At both ends of a robot's upper arm, a ring of screw heads shows where the tube meets the joint. Cover it, so that fingers and dirt stay out and the step looks finished.

Take the joint's end face as z = 0, with the tube leaving along +z. The joint is 115 across. On it sits a disc of 110, 7 thick. Twelve hexagon heads on a 100 circle rise to z = 9.8 and are 8.1 over corners. The tube is 82 across and plain from z = 7 on.

The cover goes on last, when both ends of the arm are already closed, so it can't be slid over the tube. It must come off again with a screwdriver to reach the heads. It carries no load beyond a knock. Two covers a robot make 300 a year; if you divide them, I want only one shape to pay for.

Since nothing can slide over the tube, the cover is split lengthwise into two equal halves. That makes 600 mouldings a year from one cavity, enough for a small injection tool in ABS.

Each half starts at 117 across, just over the joint, stays nearly straight to z = 9 past the disc, and curves in to 88 at z = 27, where a thin lip closes on the tube. The wall is 2.2 mm. The inside is open towards the joint, so the core pulls out along the axis, and the split faces lean 0.6 degrees for draft.

Two 2.2 x 9.5 tapping screws join the halves, at 46.5 mm from the axis and z = 18, above the hexagon heads. Each half has a clearance hole with a sunk seat on one side and a 1.7 pilot hole in a rib on the other. Turned half round, it fits its twin. Side pins in the tool form these holes.

The cover keeps out fingers, and all dirt but fine dust. The way in to each sunk seat leaves a hole in the outer wall, 5 mm wide and more than twice as long, that would open into the hollow over the hexagon heads. So each half has a rib round that hole, 8 mm wide and from z = 14 up to the outer wall, and the hole leads only to the screw's head. Above the hole this rib is about 5 mm thick, against 2.2 for the wall, so the outside may sink slightly there.

If both split faces of a half leaned the same way, the slit between the halves would be 0.2 mm wide at the joint and 0.8 at the tip, which lets in finer grains. So the split face on the pilot hole's side leans the other way, and the core forms it. It runs parallel to its twin's face, and the slit stays 0.2 mm wide up to the tip, which still passes fine dust.

CAD program (FreeCAD, mm):

```python
"""Collar half. Half of the cone that covers the upper arm's screws."""

import math
import FreeCAD as App
import Part
from FreeCAD import Vector

LARGE_D = 116
LARGE_BAND_D = 117
ARM_TUBE = (82, 4)
COLLAR_L, COLLAR_SKIRT, COLLAR_TIP_D, COLLAR_BULGE, COLLAR_SCREW = 27, 9, 88, 40, (46.5, 18)
COLLAR_WALL, COLLAR_SPLIT, COLLAR_SEAT, COLLAR_RIB, COLLAR_SEAT_RIB = 2.2, 0.1, 2.6, (3.8, 20), 8


def rectangle(x, width, depth, z, r=0):
    """A level rectangle round (x, 0, z), with its corners rounded to r."""
    signs = [(1, 1), (-1, 1), (-1, -1), (1, -1)]
    corners = [Vector(x + i * (width / 2 - r), j * (depth / 2 - r), z) for i, j in signs]
    if not r:
        return Part.makePolygon(corners + corners[:1])
    arcs = [Part.makeCircle(r, c, Vector(0, 0, 1), 90 * n, 90 * n + 90) for n, c in enumerate(corners)]
    edges = []
    for n, arc in enumerate(arcs):
        following = arcs[(n + 1) % 4]
        edges += [arc, Part.makeLine(arc.valueAt(arc.LastParameter), following.valueAt(following.FirstParameter))]
    return Part.Wire(edges)


def drafted(x, width, depth, z, r=0):
    """A rib that widens upwards by 0.7 degrees a side."""
    grow = COLLAR_L * math.tan(math.radians(0.7))
    low = rectangle(x, width, depth, z, r)
    high = rectangle(x, width + 2 * grow, depth + 2 * grow, z + COLLAR_L, r + grow if r else 0)
    return Part.makeLoft([low, high], True, True)


def collar_dome(inset, low):
    """The collar's outside, or the room in it."""
    rim = LARGE_BAND_D / 2 - inset
    tip = Vector(COLLAR_TIP_D / 2 - 0.6 * inset, 0, COLLAR_L - 0.8 * inset)
    skirt = Vector(rim, 0, COLLAR_SKIRT)
    lines = Part.makePolygon([
        tip,
        Vector(0, 0, tip.z),
        Vector(0, 0, low),
        Vector(rim + 0.02 * (COLLAR_SKIRT - low), 0, low),
        skirt,
    ])
    radius = COLLAR_BULGE - inset
    chord = tip - skirt
    sagitta = radius - math.sqrt(radius ** 2 - (chord.Length / 2) ** 2)
    outward = Vector(chord.z, 0, -chord.x).normalize()
    middle = (skirt + tip) * 0.5 + outward * sagitta
    arc = Part.Arc(skirt, middle, tip).toShape()
    return Part.Face(Part.Wire(lines.Edges + [arc])).revolve(Vector(0, 0, 0), Vector(0, 0, 1), 360)


def collar_room():
    """What the mould's core fills: all but a wall at each end, the rib that takes the screw, and the rib round the way in to the other screw's seat."""
    x, z = COLLAR_SCREW
    room = collar_dome(COLLAR_WALL, 0.1)
    room = room.cut(drafted(0, LARGE_D + 10, 2 * (COLLAR_SPLIT + COLLAR_WALL), z - 3))
    room = room.cut(drafted(-x, *COLLAR_RIB, z - 3, 1.5))
    # keeps the way in to the seat closed off from the hollow
    room = room.cut(drafted(x, COLLAR_SEAT_RIB, LARGE_D, z - 4))
    bore = Part.makeCone(ARM_TUBE[0] / 2 + 0.3, ARM_TUBE[0] / 2, COLLAR_L - 3, Vector(0, 0, 0.1))
    mouth = Part.makeCylinder(ARM_TUBE[0] / 2, 2.9, Vector(0, 0, COLLAR_L - 2.9))
    return room.fuse(bore).fuse(mouth).removeSplitter()


def collar_blank():
    blank = collar_dome(0, 0.1).cut(collar_room())
    for side in (-1, 1):  # the split faces lean opposite ways, so that each runs parallel to its twin's
        x = -1 if side > 0 else 1 - LARGE_D
        box = Part.makeBox(LARGE_D, LARGE_D, 4 * COLLAR_L, Vector(x, COLLAR_SPLIT - LARGE_D, -2 * COLLAR_L))
        box.rotate(Vector(0, COLLAR_SPLIT, 0), Vector(1, 0, 0), -0.6 * side)
        blank = blank.cut(box)
    return blank


def collar_pins(length=90):
    """The room of one screw with its head, and the other's pilot hole."""
    x, z = COLLAR_SCREW
    along = Vector(0, 1, 0)
    shank = Part.makeCylinder(2.5 / 2, COLLAR_SEAT + 1, Vector(x, 0, z), along)
    head = Part.makeCone(4.6 / 2, (4.6 + length / 40) / 2, length - COLLAR_SEAT, Vector(x, COLLAR_SEAT, z), along)
    pilot = Part.makeCylinder(0.85, length, Vector(-x, COLLAR_RIB[1] / 2 - 1.5, z), Vector(0, -1, 0))
    return shank.fuse(head), pilot


part = collar_blank()
for pin in collar_pins():
    part = part.cut(pin)

result = part.removeSplitter()
Part.show(result)
```
